This ring shuts a spring-loaded sleeve into its housing and stops the sleeve's upward travel. Everything is centred on one axis.
- Housing top: flat, 42 mm bore, 54 mm outside, M3 threads on a 48 mm circle at 30°, 150° and 270°.
- Spring under the ring: 36 mm inside, 40 outside, up to 33 N.
- Sleeve: its 32 mm neck passes through with 1 mm free all round; its 35.5 mm shoulder must stop against the ring.
- A drive can push the shoulder up with 300 N.
- Room: a nut's flange begins 32 mm from the axis, at about 23°, and a motor 28.3 mm from it, at about 335°.
- 2,500 a year, in damp air.

All contacts lie in one plane, so a flat laser-cut ring is enough. I take 2 mm stainless, which needs no coating.

The bore is 34 mm: the neck keeps its 1 mm of room, and the 35.5 mm shoulder cannot pass. The spring bears wholly on metal.

A round ring of 52 mm would leave only 0.3 mm outside the 3.4 mm screw holes. Three lobes of 5 mm radius leave 3.3 mm there. They reach 29 mm from the axis and stay clear of the nut. A round ring of that radius would hit the motor; between the lobes this one passes it with 2.3 mm to spare.

At 300 N each screw holds 100 N, 6.6 mm from the shoulder's middle. Even if only a 10 mm wide strip at each screw carried it, the stress would be 660 / 6.7 = 99 N/mm², under half of the steel's yield.

CAD program (FreeCAD, mm):

```python
"""Retainer. The spring's upper seat, and the stop for the sleeve's upward travel."""

import math
import FreeCAD as App
import Part
from FreeCAD import Vector

CLEAR = {3: 3.4, 4: 4.5, 5: 5.5, 6: 6.6, 8: 8.4}  # clearance holes by thread
CARRIER_R = 27
RETAINER_PCD = 48
RETAINER_T = 2
SIDE_FLOAT = 1
SLEEVE_D = 32


def circle_of(count, pcd, start=0):
    return [Vector(pcd / 2 * math.cos(a), pcd / 2 * math.sin(a), 0) for a in (math.radians(start + 360 * k / count) for k in range(count))]


RETAINER_SCREWS = circle_of(3, RETAINER_PCD, 30)


def drill(piece, top, spots, diameter, depth):
    """Holes from a plane into the piece."""
    for spot in spots:
        piece = piece.cut(Part.makeCylinder(diameter / 2, depth, spot + Vector(0, 0, top - depth)))
    return piece


rim_r = CARRIER_R - 1
lug_r = 5
screw_r = RETAINER_PCD / 2

# half the angle that a lug takes out of the rim
half = math.degrees(math.acos((rim_r**2 + screw_r**2 - lug_r**2) / (2 * rim_r * screw_r)))
starts = circle_of(3, 2 * rim_r, 30 - half)
tips = circle_of(3, 2 * (screw_r + lug_r), 30)
ends = circle_of(3, 2 * rim_r, 30 + half)
middles = circle_of(3, 2 * rim_r, 90)

outline = []
for k in range(3):
    outline.append(Part.Arc(starts[k], tips[k], ends[k]).toShape())
    outline.append(Part.Arc(ends[k], middles[k], starts[(k + 1) % 3]).toShape())

ring = Part.Face(Part.Wire(outline)).extrude(Vector(0, 0, RETAINER_T))
ring = ring.cut(Part.makeCylinder(SLEEVE_D / 2 + SIDE_FLOAT, RETAINER_T))
ring = drill(ring, RETAINER_T, RETAINER_SCREWS, CLEAR[3], RETAINER_T)

result = ring
Part.show(result)
```
